Down the middle of a robot's white waist cover runs a dark trim line, which must also hide two 4.4 mm holes at heights 490 and 630 mm. The cover's face is curved and leans out, from 168 mm ahead of the neck's axis at the lower end to 178 at the upper. Two more 4.4 mm holes, at 520 and 600, are free for locating the trim in the 3 mm wall. Below it a light lens ends at 456, and above it a seam filler begins at 658; heights are from the floor. It sees only hands and cleaning cloths, and 150 are made a year.

The strip has to follow a curved face and carry its own locating pegs. Printing it in PA12 gives both without a tool; it is then painted black.

It is 7 mm wide, which covers the 4.4 mm holes with 1.3 mm to spare on each side. The body is 1.2 mm thick and stands 1.4 mm proud, with 0.2 mm behind it for glue. A strip this thin gives a little and beds down on the cover.

Two 4 mm pegs reach 2.3 mm into the 3 mm wall, so they place the strip and stop it creeping while the glue sets, but never show inside. It runs from 456.2 to 657.5 mm, which leaves 0.2 mm to the lens and 0.5 mm to the seam filler.

CAD program (build123d, mm):

```python
"""Centre strip. It lies on the waist cover, over the two holes at heights 490 and 630."""

import math
from bisect import bisect
from functools import cache
from build123d import *

BOND = 0.2  # glue line
SHELL_DRAFT = 2  # the torso leaves its forming tools
TORSO = [  # z, half width, front, back, fullness, height and reach of the shoulder pod
    (370, 172, 168, 178, 2.3, 0, 40), (400, 161, 167, 164, 2.3, 0, 40), (430, 155, 167, 151, 2.3, 0, 40),
    (470, 151, 168, 138, 2.3, 0, 40), (520, 152, 171, 131, 2.25, 0, 40), (580, 158, 174, 130, 2.2, 0, 40),
    (660, 170, 178, 136, 2.15, 0, 40), (725, 181, 182, 141, 2.15, 0, 44), (790, 191, 186, 146, 2.2, 12, 66),
    (860, 197, 187, 152, 2.3, 18, 84), (940, 199, 182, 158, 2.35, 21, 98), (1020, 197, 171, 162, 2.4, 21, 104),
    (1100, 189, 153, 162, 2.4, 20, 104), (1150, 177, 141, 160, 2.25, 18, 94), (1175, 164, 129, 156, 2.15, 15, 82),
    (1195, 146, 92, 151, 2.2, 3, 70), (1215, 120, 58, 143, 2.3, 0, 70), (1232, 102, 42, 130, 2.4, 0, 70),
    (1255, 80, 32, 108, 2.4, 0, 70)]
UPPER_BACK = [(300, 0), (1100, 0), (1175, 0.3), (1210, 0.6), (1232, 0.3), (1255, 0.2)]  # z, and how much fuller the back is than the front
PEDESTAL = [  # z, half width, front: the swell that carries the screen
    (700, 130, 100), (770, 152, 140), (815, 166, 176), (850, 172, 203), (880, 174, 217), (910, 175, 213), (950, 175, 201),
    (1000, 174, 186), (1050, 168, 169), (1090, 150, 153), (1125, 118, 132), (1170, 80, 80), (1215, 50, 30)]
PEDESTAL_FULL, PEDESTAL_BLEND = 7, 40
SEAM_WIDE = 7
TONGUE_Z = 661
ARCH_Z = 456
CENTRE_THICK = 1.4
HEAD_AT, HEAD_HALF, HEAD_FRONT, HEAD_BACK, HEAD_BELOW, HEAD_ABOVE = (-25, 1364), 136, 121, 149, 126, 121
HEAD_FULL = 2.25
PEG_D = 4
HATCH_HALF = 92


def tan(angle):
    return math.tan(math.radians(angle))


def polar(radius, angle):
    return radius * math.cos(math.radians(angle)), radius * math.sin(math.radians(angle))


def block(x=(-500, 500), y=(-500, 500), z=(-100, 1600)):
    return Solid.make_box(x[1] - x[0], y[1] - y[0], z[1] - z[0], Plane((x[0], y[0], z[0])))


def rod(diameter, at, along, length):
    return Solid.make_cylinder(diameter / 2, length, Plane(at, z_dir=along))


def blend(rows, z):
    """The sizes at height z, on curves that pass through the rows and never overshoot them."""
    def rate(i, c):
        i = min(max(i, 0), len(rows) - 2)
        return (rows[i + 1][c] - rows[i][c]) / (rows[i + 1][0] - rows[i][0])

    def slope(i, c):
        p, q = rate(i - 1, c), rate(i, c)
        return 2 * p * q / (p + q) if p * q > 0 else 0

    k = min(max(bisect([r[0] for r in rows], z) - 1, 0), len(rows) - 2)
    h = rows[k + 1][0] - rows[k][0]
    t = (z - rows[k][0]) / h
    return [(1 + 2 * t) * (1 - t) ** 2 * rows[k][c] + t * (1 - t) ** 2 * h * slope(k, c)
            + t * t * (3 - 2 * t) * rows[k + 1][c] + t * t * (t - 1) * h * slope(k + 1, c) for c in range(1, len(rows[0]))]


def oval(angle, half, front, back, full):
    """A point of a section. Fullness 2 is an ellipse, 6 is nearly square."""
    c, s = polar(1, angle)
    r = (abs(c) ** full + abs(s) ** full) ** (-1 / full)
    return half * r * c, (front if s < 0 else back) * r * s


def torso(angle, z):
    half, front, back, full, pod, reach = blend(TORSO, z)
    x, y = oval(angle, half, front, back, full + blend(UPPER_BACK, z)[0] * (0 < angle % 360 < 180))
    if y < 0 and PEDESTAL[0][0] < z < PEDESTAL[-1][0]:
        wide, deep = blend(PEDESTAL, z)
        reached = (abs(x / wide) ** PEDESTAL_FULL + abs(y / deep) ** PEDESTAL_FULL) ** (-1 / PEDESTAL_FULL)
        swell = (1 + reached ** PEDESTAL_BLEND) ** (1 / PEDESTAL_BLEND)
        x, y = x * swell, y * swell
    rise = pod * (1 - min(abs(y) / reach, 1) ** 5) ** 2
    return x + math.copysign(rise, x) - x / half * abs(y) * tan(SHELL_DRAFT), y


def head(angle, x):
    """The head's sections lie across X, from ear to ear."""
    size = (1 - abs(x / HEAD_HALF) ** HEAD_FULL) ** (1 / HEAD_FULL)
    y, z = oval(angle, 1, HEAD_BELOW, HEAD_ABOVE, HEAD_FULL)
    return HEAD_AT[0] + size * y * (HEAD_FRONT if y < 0 else HEAD_BACK), HEAD_AT[1] + size * z


def offset_point(form, angle, z, out):
    """The point at height z that lies so far outside the form, measured square to its surface."""
    level = z
    for _ in range(4):
        (x, y), (xa, ya), (xz, yz) = form(angle, level), form(angle + 0.01, level), form(angle, level + 0.01)
        nx, ny, nz = (ya - y) * 0.01, (x - xa) * 0.01, (xa - x) * (yz - y) - (ya - y) * (xz - x)
        k = out / math.hypot(nx, ny, nz)
        level = z - nz * k
    return x + nx * k, y + ny * k, z


def levels(form, z0, z1, step):
    """Heights at even steps along the form's side: a loft through uneven sections bulges."""
    fine = [z0 + (z1 - z0) * k / 200 for k in range(201)]
    run = [0]
    for a, b in zip(fine, fine[1:]):
        run.append(run[-1] + math.dist((*form(0, a), a), (*form(0, b), b)))
    count = max(round(run[-1] / step), 4)
    spots = [(bisect(run, s := run[-1] * k / count) - 1, s) for k in range(1, count)]
    return [z0, *(fine[i] + (fine[i + 1] - fine[i]) * (s - run[i]) / (run[i + 1] - run[i]) for i, s in spots), z1]


@cache
def skin(form, angles, span, out=0, inner=None):
    """The form lofted between two angles and two heights, grown by out: solid, or a layer that reaches in to inner."""
    turn, rise = (3, 10) if form is torso else (5, 14)
    whole, count = angles[1] - angles[0] == 360, max(round((angles[1] - angles[0]) / turn), 6)
    turns = [angles[0] + (angles[1] - angles[0]) * k / count for k in range(count + (not whole))]
    sections = []
    for z in levels(form, *span, rise):
        a, *b = [Edge.make_spline([offset_point(form, t, z, d) for t in turns], periodic=whole, parameters=list(range(count + 1)))
                 for d in (out, inner) if d is not None]
        ends = [Edge.make_line(a @ 1, b[0] @ 1), b[0], Edge.make_line(b[0] @ 0, a @ 0)] if b else [] if whole else [Edge.make_line(a @ 1, a @ 0)]
        sections.append((Plane.YZ if form is head else Plane.XY) * Wire([a, *ends]))
    return Solid.make_loft(sections)


def on_torso(x, z, back=False):
    """The point of the torso's outside, front or back, at x and z."""
    low, high = (0, 180) if back else (360, 180)
    for _ in range(30):
        middle = (low + high) / 2
        low, high = (middle, high) if torso(middle, z)[0] > x else (low, middle)
    return Vector(x, torso(low, z)[1], z)


def on_side(y, z):
    """The point of the torso's left side at y and z."""
    low, high = 270, 360
    for _ in range(30):
        middle = (low + high) / 2
        low, high = (middle, high) if torso(middle, z)[1] < y else (low, middle)
    return Vector(torso(low, z)[0], y, z)


def peg_spots(piece, z=None):
    """Where a rib at height z, or a piece of trim, is pegged into its shell, as (point outside, direction out)"""
    front = {"waist rib": [(0, z)], "chest rib": [(-35, z), (35, z)], "centre strip": [(0, 520), (0, 600)],
             "label": [(-35, 770), (35, 770)], "chest strip": [(-30, 1150), (30, 1150)]}
    side = {"inset": [(-14, 430), (-16, 700)], "oval": [(-38, 900), (-50, 1100)]}
    if piece in side:
        return [(on_side(*at), Vector(1, 0, 0)) for at in side[piece]]
    if piece in front:
        return [(on_torso(*at), Vector(0, -1, 0)) for at in front[piece]]
    return [(on_torso(x, z, back=True), Vector(0, 1, 0)) for x in (-HATCH_HALF - 7, HATCH_HALF + 7)]


def trim_pegs(piece, root=0.9):
    return [rod(PEG_D, at + way * root, -way, root + 2.3) for at, way in peg_spots(piece)]


with BuildPart() as p:
    add(skin(torso, (260, 280), (ARCH_Z - 15, TONGUE_Z + 10), CENTRE_THICK, BOND))
    add(block((-SEAM_WIDE / 2, SEAM_WIDE / 2), z=(ARCH_Z + BOND, TONGUE_Z - SEAM_WIDE / 2)), mode=Mode.INTERSECT)
    add(trim_pegs("centre strip"))

result = p.part
```
